The operator's console needs its left wall. Points are (y rearward, z above the deck) in mm.

Flanges of the neighbours lie on its outer face, with M4 screws: front panel (-430, 170), (-360, 170); desk (-435, 250), (-350, 250); hood header (-27, 411), (16, 429). Stay behind the front panel, which is upright at y -460 and slopes from (-460, 111) to (-390, 31), and under the desk's top at z 283.

The hood shuts on a line that climbs at 23° from (-318, 305). A 20 mm square tube crosses it 335 mm up the slope and reaches 17 mm below it.

A guard pane needs a face at y 65, from z 221 to 487, with M5 screws 25 outboard at z 235 and 473. The deck has M5 threads 20 inboard at y -290 and -20. Between them, 50 inboard at y -70, sits a cable grommet with a rim 58 across and 2 high.

The deck's screws are driven from above, all others from outside. 150 a year.

One piece of 2 mm DC01 can do all of this: laser-cut, two bends, powder-coated.

The outline follows the front panel, runs under the desk and climbs at 23° for the hood. Behind the hood it continues as a wing to y 65. There a flange turns outward and gives the pane its face, so the guard needs no post of its own at this end. Along the bottom a 32 mm flange turns inward, with two 5.5 mm holes for the deck's threads. An unbroken flange can't lie flat on the deck, because it runs 11 mm over the rim of the cable grommet. So this one has a round notch of radius 31 about the grommet's middle, which cuts 13 mm into its edge and clears the rim by 2.

Nobody can hold a nut behind the wall once the console is shut, and 2 mm is too thin for a good thread. So the six M4 and two M5 places get holes for self-clinching nuts. An open notch 24 mm wide and 19 deep lets the square tube through with 2 mm around it. Two 4.5 mm holes below the hood line have no use on this side.

CAD program (OpenSCAD, mm):

```openscad
// Left console side. Here z counts from the floor, and the deck is at z 725.

$fn = 96;
eps = 0.01;

BAY = 1312;
CONSOLE = 357;
SHEET = 2;
CHIN = [[-460, 955], [-460, 836], [-390, 756], [-390, 734]];
DESK_Z = 1008;
HOOD_FOOT = [-318, 1030];
HOOD_SLOPE = 23;
HOOD_DEPTH = 295;
CONSOLE_REAR = 26;
HEADER_TUBE = [20, 20, 2];
HEADER_TUBE_Y = HOOD_DEPTH + 40;
GUARD_Y = [60, 65];
GUARD_Z = [946, 1212];
GUARD_FLANGE = 38;
FRAME_TOP = 700;
DECK_T = 25;
DECK_TOP = FRAME_TOP + DECK_T;
DECK_WAY = [-305, -70];  // the deck's cable grommet: x, y of its middle
GROMMET_RIM = 58;        // diameter of its rim
M4_HOLE = 4.5;
M5_HOLE = 5.5;
M4_CLINCH = 5.4;  // holes for self-clinching nuts
M5_CLINCH = 6.4;

GUARD_MIDDLE = (CONSOLE - 2 * SHEET + BAY) / 2;
GUARD_END = BAY - GUARD_MIDDLE - 27;
GUARD_TOP = GUARD_Z[1] - 14;
KNOB_Y = 62;

BOTTOM_FLANGE = 32;
BEND = 2 * SHEET;  // outside radius of the bends
LAP = 1;           // the bends' overlap with the panel

top = [CONSOLE_REAR, HOOD_FOOT[1] + (CONSOLE_REAR - HOOD_FOOT[0]) * tan(HOOD_SLOPE)];
nose = CHIN[0][0] + 5;
under = DESK_Z - 5;
front = CHIN[2][0] + 15;

function arc(r, from, to, steps = 24) =
    [for (i = [0 : steps])
        let (a = from + (to - from) * i / steps)
        [BEND + r * cos(a), BEND + r * sin(a)]];

// Section of a bend with its outside corner at the origin and its flange along x.
module bend(flange) {
    polygon(concat(
        [[0, BEND + LAP]],
        arc(BEND, 180, 270),
        [[flange, 0], [flange, SHEET]],
        arc(BEND - SHEET, 270, 180),
        [[SHEET, BEND + LAP]]
    ));
}

// Places a profile in the hood's frame, seen as y, z.
module on_hood() {
    translate(HOOD_FOOT) rotate(HOOD_SLOPE) children();
}

// The flat panel, drawn as y, z.
module panel() {
    difference() {
        polygon([
            [front, DECK_TOP + BEND],
            [CONSOLE_REAR, DECK_TOP + BEND],
            [CONSOLE_REAR, GUARD_Z[0]],
            [GUARD_Y[1] + SHEET - BEND, GUARD_Z[0]],
            [GUARD_Y[1] + SHEET - BEND, GUARD_Z[1]],
            [CONSOLE_REAR + 6, GUARD_Z[1]],
            top,
            HOOD_FOOT,
            [HOOD_FOOT[0], under],
            [nose, under],
            [nose, CHIN[1][1] + 2],
            [front, CHIN[2][1] - 6]
        ]);

        // interlock screws
        on_hood()
            for (side = [-1, 1])
                translate([KNOB_Y + side * 12, -19]) circle(d = M4_HOLE);

        // header tube
        on_hood()
            translate([HEADER_TUBE_Y - HEADER_TUBE[0] / 2 - 2, 1 - HEADER_TUBE[1]])
                offset(r = 2) offset(delta = -2)
                    square([HEADER_TUBE[0] + 4, HEADER_TUBE[1] + 4]);

        // chin, desk and header screws
        for (p = [[-430, 895], [-360, 895], [-435, 975], [-350, 975]])
            translate(p) circle(d = M4_CLINCH);
        on_hood()
            for (y = [14, 61])
                translate([HOOD_DEPTH + y, -16]) circle(d = M4_CLINCH);
    }
}

module bottom_flange() {
    difference() {
        translate([SHEET - CONSOLE, CONSOLE_REAR, DECK_TOP])
            rotate([90, 0, 0])
                linear_extrude(CONSOLE_REAR - front) bend(BOTTOM_FLANGE);

        // console screws
        for (y = [-290, -20])
            translate([22 - CONSOLE, y, DECK_TOP - eps])
                cylinder(d = M5_HOLE, h = SHEET + 2 * eps);

        // the bottom flange passes the grommet's rim
        translate([DECK_WAY[0], DECK_WAY[1], DECK_TOP - eps])
            cylinder(r = GROMMET_RIM / 2 + 2, h = SHEET + 2 * eps);
    }
}

// its flange carries the bay's pane
module guard_flange() {
    difference() {
        translate([2 * SHEET - CONSOLE, GUARD_Y[1] + SHEET, GUARD_Z[0]])
            rotate(180)
                linear_extrude(GUARD_Z[1] - GUARD_Z[0]) bend(GUARD_FLANGE);

        // pane screws
        for (z = [GUARD_Z[0] + GUARD_Z[1] - GUARD_TOP, GUARD_TOP])
            translate([GUARD_END - GUARD_MIDDLE, GUARD_Y[1] - eps, z])
                rotate([-90, 0, 0])
                    cylinder(d = M5_CLINCH, h = SHEET + 2 * eps);
    }
}

module left_console_side() {
    union() {
        translate([SHEET - CONSOLE, 0, 0])
            rotate([90, 0, 90])
                linear_extrude(SHEET) panel();
        bottom_flange();
        guard_flange();
    }
}

left_console_side();
```
